Lower jaw of a talking robot head, one a year, for indoor use. It opens 25° at speaking pace.

- Datum: the pivot axis, at the head's centre line.
- Pivots: a shoulder screw each side, 4 mm with 7 mm of M3 thread, entering from outside. The bushes' flanges face inward at 50.25 mm from centre.
- The face is round. Its radius is 30 mm at 79 below the axis, 47 at 61 below and 58 at 32 below. The jaw continues it.
- The head's edge is 36.2 mm below the axis in front, then curves round the axis at that radius. The lips must never touch.
- A lug for the pushrod, 12 × 14 mm, sits inside the chin from 4 mm left to 8 mm right of centre as seen from the front, held by two 2.2 mm screws 7 mm apart. Their middle is on the chin 45 ahead and 63 below, facing 32° down.
- Pushrod force: 13 N.
- Under the open chin, the post's top is 89 mm below the axis with the head level, and 3 mm nearer at the worst nod.

The jaw continues the face, so it is a 2 mm shell of the same curve, sintered in PA12. A mould can't pay for one piece.

Its upper edge runs 37 mm below the axis and then follows an arc round the pivot. That leaves 0.8 mm to the head, and along the arc the gap stays the same as the jaw turns.

Two 3 mm arms rise inside the cheeks to the pivots. Their outer faces are 50 mm from centre, 0.25 mm from each bush. The hubs are 11 mm across and 8 long, to hold 6 mm threaded inserts, since screws in bare nylon would work loose with constant talking.

In the chin a flat seat 3 mm thick takes the lug. A 2 mm rim on three sides locates it and takes the 13 N push that opens the jaw, while the screws take the pull that closes it. The screw heads, 1.8 mm high, sit on flats cut only about 0.5 mm into the chin, so they stand about 1.3 mm proud of it.

The lower rim rises 9° to the rear. With the jaw open, the chin clears the post by about 7 mm, and by 4 mm at the worst nod.

CAD program (CadQuery, mm):

```python
"""Jaw. The origin is on the head's centre line, 15 mm above the pivot axis; the face looks toward -y, and z is up.
The tank is the shape of the whole head, from which the jaw is cut."""

import math
import cadquery as cq

CLEAR = {2: 2.4, 3: 3.4, 4: 4.5}
PRINTED_M2 = 2.6
SEAT_PLAY = 0.2
WALL = 2
TANK = [(30, -94), (47, -76), (58, -47), (67.5, -3), (72.5, 60)]
VALLEY = [(73, 85), (72.5, 105), (67, 120), (54, 126), (30, 127), (9, 127)]
LOBE = [(74, 85), (75.5, 104), (74.5, 125), (66, 137), (50, 135), (30, 130), (9, 127)]
LOBES, LOBE_FLAT, LOBE_HALF = 4, 4, 20
CHIN_RIM, CHIN_RISE = (-37, -88), 9  # the tank's mouth is cut off on a slant
FAR = 110  # beyond the shell
JAW_PIVOT, MOUTH_Z, JAW_BACK = (0, -15), -52, 9
JAW_ARM_X, JAW_ARM_T, JAW_ARM_FRONT, JAW_HUB_D, JAW_HUB_T = 50, 3, -14, 11, 8
CHIN, CHIN_TILT, CHIN_SCREWS = (-45, -78), 32, 7
CHIN_T = 3
LUG_L = 14
LUG_LEFT = -4
LUG_RIM = 2
JAW_SERVO_X = -7
INSERT_D, INSERT_L = 4, 6
MICRO = dict(up=6.8, collar_h=4, spline_h=3)
HORN_CAP = 1.2
UP = (True, True, False)
SIDES = (1, -1)


def polar(length, angle, start=(0, 0)):
    return (start[0] + length * math.cos(math.radians(angle)), start[1] + length * math.sin(math.radians(angle)))


def spline_top(s):
    return s["up"] + s["collar_h"] + s["spline_h"]


def horn_top(s):
    return spline_top(s) + HORN_CAP


JAW_LINK_X = JAW_SERVO_X + horn_top(MICRO)
CHIN_SEAT = cq.Plane(origin=(0, *CHIN), xDir=(1, 0, 0), normal=(0, *polar(1, 180 + CHIN_TILT)))
CHIN_HOLES = [(0, k * CHIN_SCREWS / 2) for k in SIDES]


def meridian(points, tangents):
    return cq.Edge.makeSpline([cq.Vector(*p) for p in points], tangents=[cq.Vector(*t) for t in tangents])


upright, inward = (0.03, 1), (-1, 0)
flank = meridian(TANK, [polar(1, 35), upright])
valley, lobe = [meridian([TANK[-1], *rows], [upright, inward]) for rows in (VALLEY, LOBE)]


def skin_point(step, turn):
    """step runs from -1 at the chin to 0 above the eyes and 1 at the crown, where valley and lobe blend."""
    if step <= 0:
        p = flank.positionAt(1 + step)
    else:
        low, high = valley.positionAt(step), lobe.positionAt(step)
        aside = low.x * math.sin(math.radians(2 * abs(math.remainder(turn, 360 / LOBES)))) / 2
        fade = min(max((aside - LOBE_FLAT) / (LOBE_HALF - LOBE_FLAT), 0), 1)
        p = low + (high - low) * math.cos(fade * math.pi / 2) ** 2
    return cq.Vector(*polar(p.x, turn - 90), p.y)


def tank(inset=0):
    """The tank as one lofted solid; with inset, the room inside a wall of that thickness."""
    flank_rings, crown_rings, spokes, start = 14, 20, 72, 245
    steps = [k / flank_rings - 1 for k in range(flank_rings)] + [k / crown_rings for k in range(crown_rings + 1)]
    rings = [[skin_point(step, start + k * 360 / spokes) for k in range(spokes)] for step in steps]
    sections = []
    for below, ring, above in zip([rings[0], *rings], rings, [*rings[1:], None]):
        normals = [
            (ring[(k + 1) % spokes] - ring[k - 1]).cross(above[k] - below[k]).normalized() if above else cq.Vector(0, 0, 1)
            for k in range(spokes)
        ]
        edge = cq.Edge.makeSpline(
            [p - n * inset for p, n in zip(ring, normals)], periodic=True, parameters=list(range(spokes + 1))
        )
        sections.append(cq.Wire.assembleEdges([edge]))
    return cq.Workplane(obj=cq.Solid.makeLoft(sections))


def hollow_tank(bosses):
    """The tank's wall, with bosses that grow from its inside."""
    return tank().cut(tank(WALL).cut(bosses))


def chin_rim(y):
    return (y, CHIN_RIM[1] + (y - CHIN_RIM[0]) * math.tan(math.radians(CHIN_RISE)))


def mouth_cut():
    """All that lies between the chin's rim and the mouth line, which curves up round the jaw's pivot."""
    r = JAW_PIVOT[1] - MOUTH_Z
    back = math.degrees(math.asin(JAW_BACK / r)) - 90
    start, corner = polar(r, -90, JAW_PIVOT), polar(r, back, JAW_PIVOT)
    return (
        cq.Workplane("YZ")
        .moveTo(*start)
        .threePointArc(polar(r, (back - 90) / 2, JAW_PIVOT), corner)
        .lineTo(*chin_rim(JAW_BACK))
        .lineTo(*chin_rim(-FAR))
        .lineTo(-FAR, start[1])
        .close()
        .extrude(FAR, both=True)
    )


# seat of the lug, with a rim on three sides
lug_x, lug_y, lug_z = (LUG_LEFT + JAW_LINK_X) / 2, -LUG_RIM / 2, -CHIN_T - LUG_RIM
bosses = (
    cq.Workplane(CHIN_SEAT)
    .transformed(offset=(lug_x, lug_y, lug_z))
    .box(JAW_LINK_X - LUG_LEFT + 2 * LUG_RIM, LUG_L + LUG_RIM, 2 * CHIN_T + LUG_RIM, centered=UP)
    .cut(
        cq.Workplane(CHIN_SEAT)
        .transformed(offset=(lug_x, lug_y + LUG_RIM, lug_z))
        .box(JAW_LINK_X - LUG_LEFT + 2 * SEAT_PLAY, LUG_L + LUG_RIM + 2 * SEAT_PLAY, LUG_RIM, centered=UP)
    )
)
for k in SIDES:
    side = cq.Workplane("YZ", origin=(k * JAW_ARM_X, 0, 0))
    arm = side.polyline([
        (-JAW_HUB_D / 2 + 1, JAW_PIVOT[1]), (JAW_ARM_FRONT, MOUTH_Z), (JAW_ARM_FRONT, CHIN[1]), (JAW_BACK - 2, CHIN[1]),
        (JAW_BACK - 2, MOUTH_Z), (JAW_HUB_D / 2 - 1, JAW_PIVOT[1]),
    ]).close().extrude(-k * JAW_ARM_T)
    hub = (
        cq.Workplane("YZ", origin=(k * JAW_ARM_X, *JAW_PIVOT))
        .circle(JAW_HUB_D / 2)
        .extrude(-k * JAW_HUB_T)
    )
    bosses = bosses.union(arm).union(hub)

# the arms reach up inside the shell
outline = mouth_cut().union(
    cq.Workplane("XY", origin=(0, (JAW_ARM_FRONT + JAW_BACK) / 2 - 1, MOUTH_Z - 1))
    .box(2 * JAW_ARM_X + 1, JAW_BACK - JAW_ARM_FRONT + 1, -MOUTH_Z, centered=UP)
)

jaw = hollow_tank(bosses).intersect(outline)
for k in SIDES:
    pivot = cq.Plane(origin=(k * JAW_ARM_X, *JAW_PIVOT), xDir=(0, 1, 0), normal=(k, 0, 0))
    jaw = (
        jaw.copyWorkplane(cq.Workplane(pivot))
        .pushPoints([(0, 0)])
        .cboreHole(CLEAR[3], INSERT_D, INSERT_L, JAW_HUB_T + 1)
    )
jaw = (
    jaw.copyWorkplane(cq.Workplane(CHIN_SEAT).transformed(offset=(0, 0, 2)))
    .pushPoints(CHIN_HOLES)
    .cboreHole(PRINTED_M2, 2 * 2.4, 2, CHIN_T + 3)
)

result = jaw
```
